Inside a robot's upper arm, a cable and a vacuum tube, each 2 mm thick, rise on the axis of a turning pulley and must be led over it to a plug (14 x 6 x 4 mm) and a tube union (14 mm long, 4 mm thick) lying side by side. The pulley is 78 mm across and its top stands 11.5 mm above the arm's floor, with screw heads up to 12 mm; the cover's underside is at 17 mm. Two M2 threads, 3.8 mm deep, wait in the floor at 48 and 76 mm from the axis, 2 mm to one side of the arm's centre line. The lines twist by 135° where they rise and must not chafe. Needed: 200 a year.

Only 5 mm is free between the pulley's screw heads and the cover, so the guide reaches over the pulley as a tongue 3.2 mm thick. Its top is 16.6 mm above the floor, which leaves 0.4 mm under the cover and 1.4 mm over the screw heads.

A 14 mm eye on the axis gives the lines room to twist. From there a trough, 4.4 mm wide and 2.4 mm deep, holds them side by side. It ends in a tray that starts 44 mm from the axis, 5 mm clear of the pulley. The tray's pocket is 11 mm wide and 4.4 mm deep, enough for plug and union together. Two deep-sunk M2 screws hold the tray to the floor.

An overhanging tongue with a solid foot would waste much material in milling, and 200 a year does not pay for a mould. It is sintered from PA12 powder and tumbled smooth, so the lines slide.

The model, in CadQuery:

```python
"""Shoulder guide."""

import cadquery as cq

CLEAR = {2: 2.4, 3: 3.4, 4: 4.5, 5: 5.5, 6: 6.6}
COUNTERBORE = {2: 4.4, 3: 6, 4: 8, 5: 10, 6: 11}
UPPER_H = 30
LID_T = 2
UPPER_FLOOR = 11
LINE_Y = 1.1
SHOULDER_GUIDE = dict(height=UPPER_H - UPPER_FLOOR - LID_T - 0.4, start=44, lane=0, eye=14)
TONGUE_T = 3.2
TONGUE_WALL = 3
TROUGH_DEPTH = 2.4
TRAY_L = 36
TRAY_W = 13
TRAY_Y = -2
TRAY_WALL = 1
TRAY_DEPTH = 4.4
TRAY_SCREW_IN = 4
TRAY_SEAT = 4.8


def tray_holes(start, lane, **_):
    return [(start + x, lane + TRAY_Y) for x in (TRAY_SCREW_IN, TRAY_L - TRAY_SCREW_IN)]


def block(x, y, z, length, width, height):
    """A box that runs along +X and up from its place, centred across Y."""
    return cq.Workplane("XY", origin=(x, y, z)).box(length, width, height, centered=(False, True, False))


def line_guide(height, start, lane, eye):
    """Stands on a link's floor and reaches over the pulley: an eye on the axis, a trough for both lines, and a tray for their plug and union."""
    trough = 4 * LINE_Y
    top = cq.Workplane("XY", origin=(0, 0, height))
    seat = height - TRAY_DEPTH
    return (
        top.circle(eye / 2 + TONGUE_WALL)
        .extrude(-TONGUE_T)
        .union(block(0, lane, height - TONGUE_T, start, TRAY_W + 2 * TRAY_Y, TONGUE_T))
        .cut(top.circle(eye / 2).extrude(-TONGUE_T, combine=False))
        .union(block(start, lane + TRAY_Y, 0, TRAY_L, TRAY_W, height))
        .cut(block(start + TRAY_WALL, lane + TRAY_Y, seat, TRAY_L, TRAY_W - 2 * TRAY_WALL, TRAY_DEPTH))
        .cut(block(0, lane, height - TROUGH_DEPTH, start + TRAY_WALL, trough, TROUGH_DEPTH))
        .copyWorkplane(cq.Workplane("XY", origin=(0, 0, seat)))
        .pushPoints(tray_holes(start, lane))
        .cboreHole(CLEAR[2], COUNTERBORE[2], seat - TRAY_SEAT)
    )


result = line_guide(**SHOULDER_GUIDE)
```
